This is the fixed half of the folding joint for a spraying drone's nose arm: it stands on the body's wall, over a 25 mm cable hole with four M5 screws on 44 x 40 mm round it, and ends in a joint face 75 mm out on an axis that rises 12.3 degrees from the wall's normal. The moving half turns on an 8 mm pin, 28 mm to one side of the axis and leaning 9 degrees outward from square to it, with bush flanges 27.9 mm either side of the middle; a latch hooks 3 mm over an edge 7 mm behind the face and 30.5 mm to the other side. Folded by 90 degrees, the arm must meet a stop and an M10 ball plunger 24 mm from the pin; in flight the rotor lifts 132 N, 299 mm beyond the joint face, outdoors, and 10,000 are made a year.

Barrel, lugs, latch nib, stop and plunger seat all have to hold their places to one another, so they are one die casting in A380. Machining it from solid would cost far more at this volume. Only the lugs' faces, the pin hole, the screw holes and the plunger's thread are cut afterwards.

At the wall the rotor's moment is 132 x 0.374 = 49 N m. A barrel of 37 mm with a bore of 28 to 30 mm for the cables carries it at about 17 MPa. The two upper or lower screws share it over 40 mm, about 620 N each, through a 5 mm foot.

The lugs lie outside those of the moving half, from 28 to 35 mm off the middle, which leaves 0.1 mm beside each bush flange. Being 63 mm apart, they see about 630 N each. A rib 5 mm thick runs above and below the barrel. Two cast tabs beside the pin carry the stow plunger and stop the folded arm.

The model, in build123d:

```python
"""Arm neck left."""

import math
from build123d import *

X = Vector(1, 0, 0)
Z = Vector(0, 0, 1)
BOTH = (1, -1)
CLEAR = {2: 2.4, 3: 3.4, 4: 4.5, 5: 5.5}  # clearance drills
WALL_LEAN = 0.7
END_RISE = 13
ROOT_LENGTH, NECK_LENGTH = 40, 75  # the end pods swing round outside the stowed side pods
END_FOLD = 90
PIN_D = 8
PIN_OFFSET = 28
PIN_LEAN = 9
LUG_R, LUG_FLOOR, LUG_LENGTH = 10.5, 16.5, 25
ROOT_LUG = (28, 35)
FLANGE = 5
FOOT = 5
FOOT_HALF = 30.5
ROOT_BOLTS = [(y * 22, z * 20) for y in BOTH for z in BOTH]
ROOT_D = 37
CABLE_BORE = 29
LATCH_PIVOT = (32, -27.5)
NIB_X = -7
NIB_BITE = 3
TONGUE_X = 8
DETENT = polar(24, 48)
PLUNGER_D = 10
PLUNGER_Z = 3.3


def tan(degrees):
    return math.tan(math.radians(degrees))


def spot(place, x=0, y=0, z=0):
    return (place * Pos(x, y, z)).position


def way(place, direction):
    return spot(place, *direction) - spot(place)


def facing(point, direction):
    return Location(Plane(point, z_dir=direction))


def on(places, *steps):
    """Every step taken from every place."""
    return [place * step for place in places for step in steps]


SPLIT = Rot(0, -PIN_LEAN, 0)  # the stop faces and the pin of a right-hand joint
STOWED = SPLIT * Pos(0, PIN_OFFSET, 0) * Rot(0, 0, END_FOLD)  # the pin's axes as they turn with a folded end arm
PLUNGER_AT = STOWED * Pos(*DETENT, PLUNGER_Z)
CUT = Mode.SUBTRACT
STANDING = (Align.CENTER, Align.CENTER, Align.MIN)


def outline(points, plane=Plane.XY, r=0):
    """A polygon; r rounds all corners, or lists a radius for each."""
    radii = r if isinstance(r, list) else [r] * len(points)
    with BuildSketch(plane, mode=Mode.PRIVATE) as sketch:
        with BuildLine():
            Polyline(*points, close=True)
        make_face()
        for point, radius in zip(points, radii):
            if radius:
                fillet(sketch.vertices().sort_by_distance((*point, 0))[0], radius)
    return sketch.sketch


def boss(points, d, h, along=Z, taper=0, mode=Mode.ADD):
    """A round boss at each point, d across at its foot."""
    with Locations(*(facing(point, along) for point in points)):
        if taper:
            Cone(d / 2, d / 2 - h * tan(taper), h, align=STANDING, mode=mode)
        else:
            Cylinder(d / 2, h, align=STANDING, mode=mode)


def bore(points, d, depth, along=Z, taper=0):
    boss(points, d, depth, along, taper, CUT)


def through(places, d, length):
    """A hole along z of each place, to both sides of it."""
    with Locations(*places):
        Cylinder(d / 2, length, mode=CUT)


def slab(profile, plane, width, angle, mode=Mode.ADD):
    """A profile drawn out to both sides of its plane, with draft away from it."""
    with BuildPart(mode=Mode.PRIVATE) as body:
        extrude(profile, width / 2, dir=plane.z_dir)
        draft(body.faces().filter_by(plane, reverse=True), plane, angle)
        mirror(about=plane)
    add(body.part, mode=mode)


def web(rows, place=Location(), mode=Mode.ADD):
    """A drafted wall through rows (y, x0, x1, z0, z1)."""
    loft([outline([(x0, z0), (x1, z0), (x1, z1), (x0, z1)], Plane(place * Location(Plane.XZ.offset(-y)))) for y, x0, x1, z0, z1 in rows], ruled=True, mode=mode)


def lugs(toward, inner, outer, gap=0):
    """Two drafted lugs round the pin, on the side x * toward > gap of the stop face; a web ties their far ends to the barrel."""
    tip = PIN_OFFSET + LUG_R
    with BuildSketch(Plane(SPLIT), mode=Mode.PRIVATE) as plan:
        with BuildLine():
            Polyline((0, PIN_OFFSET - LUG_R), *([(gap, PIN_OFFSET - LUG_R)] if gap else []), (gap, 0), (toward * LUG_LENGTH, 0), (toward * (LUG_LENGTH - 0.2), 11), (toward * 10, tip - 4), (0, tip))
            ThreePointArc((0, tip), (-toward * LUG_R, PIN_OFFSET), (0, PIN_OFFSET - LUG_R))
        make_face()
    extrude(plan.sketch, outer + 2, both=True)
    lean = (tip + 1) * tan(0.6)
    with BuildSketch(Plane(SPLIT * Location(Plane.YZ)), mode=Mode.PRIVATE) as cheeks:
        Polygon((0, inner - lean), (tip + 1, inner), (tip + 1, outer), (0, outer + lean), align=None)
        mirror(about=Plane.XZ)
    extrude(cheeks.sketch, 40, dir=way(SPLIT, X), both=True, mode=Mode.INTERSECT)
    web([(y, toward * (LUG_LENGTH - 5.5 + lean), toward * (LUG_LENGTH - 0.5 - lean), 1 - outer, outer - 1) for y, lean in ((0, 0), (11, 0.2))], SPLIT)


def face_lugs(faces):
    """What the cutter takes beside each (height, side) face of the lugs."""
    with Locations(*(SPLIT * Pos(0, LUG_FLOOR + 15, s * (z + side * 1.5)) for z, side in faces for s in BOTH)):
        Box(44, 30, 3, mode=CUT)


def root_foot(length, rise):
    return Pos(-length, 0, 0) * Rot(0, -rise, 0)


def make_root(length=ROOT_LENGTH, rise=0, cast=False):
    """The fixed half of a right-hand joint; x runs out along the arm from the stop face."""
    foot = root_foot(length, rise)
    with BuildPart() as piece:
        lugs(-1, ROOT_LUG[0] - 0.3, ROOT_LUG[1] + 0.3)
        with BuildPart():
            boss([(10, 0, 0)], ROOT_D, length + 20, -X)
            rib = [(15, -32), (5, 37), (-length - 10, 28.5), (-length - 10, -26), (-19, -37.4)]
            slab(outline(rib, Plane.XZ), Plane.XZ, 5, 3)
            split(bisect_by=Plane(SPLIT * Location(Plane.YZ)).offset(-1), keep=Keep.BOTTOM)
            split(bisect_by=Plane(foot * Location(Plane.YZ)).offset(1))
        web([(y, -FLANGE + abs(y) * tan(1), 0, -z, z) for y, z in ((-24, 12), (-18, 18), (-12, 31), (0, 37), (LUG_FLOOR - 0.5, 36.2))], SPLIT)
        web([(y, 0, FOOT - (abs(y) - ROOT_BOLTS[0][0]) * tan(0.55), -z, z) for y, z in ((-FOOT_HALF, 23), (-22, 30), (0, 32), (22, 30), (FOOT_HALF, 23))], foot)
        web([(LATCH_PIVOT[1] - NIB_BITE, NIB_X + 0.1, -1.9, -8, 8), (-13, NIB_X - 0.1, -1.7, -10, 10)])  # nib for the latch
        if rise:
            web([(9, -42, -6.2, 3, 11.8), (44, -26.8, -8.8, 3.4, 11.4), (53.5, -22.3, -13.3, 3.5, 11.3)], SPLIT)  # carries the stow plunger
            with BuildPart():
                web([(9, -18.4, -12.6, -2.8, 4), (42, -18, -13, -2.4, 4)], SPLIT)  # stop for the folded arm
                split(bisect_by=Plane(STOWED * Location(Plane.YZ)).offset(TONGUE_X + 0.3), keep=Keep.BOTTOM)
        bore([(10, 0, 0)], CABLE_BORE - 1, length + 20, -X, -0.6)
        if not cast:
            face_lugs([(ROOT_LUG[0], -1), (ROOT_LUG[1], 1)])
            through([SPLIT * Pos(0, PIN_OFFSET, 0)], PIN_D, 80)
            through(on([foot], *(facing((0, y, z), X) for y, z in ROOT_BOLTS)), CLEAR[5], 2 * FOOT + 2)
            if rise:
                through([PLUNGER_AT], PLUNGER_D, 20)
    return piece.part


def make_neck(cast=False):
    return make_root(NECK_LENGTH, END_RISE - WALL_LEAN, cast)


neck = make_neck()
part = neck
about = Plane.XY

with BuildPart() as piece:
    add(part.mirror(about))

result = piece.part
```
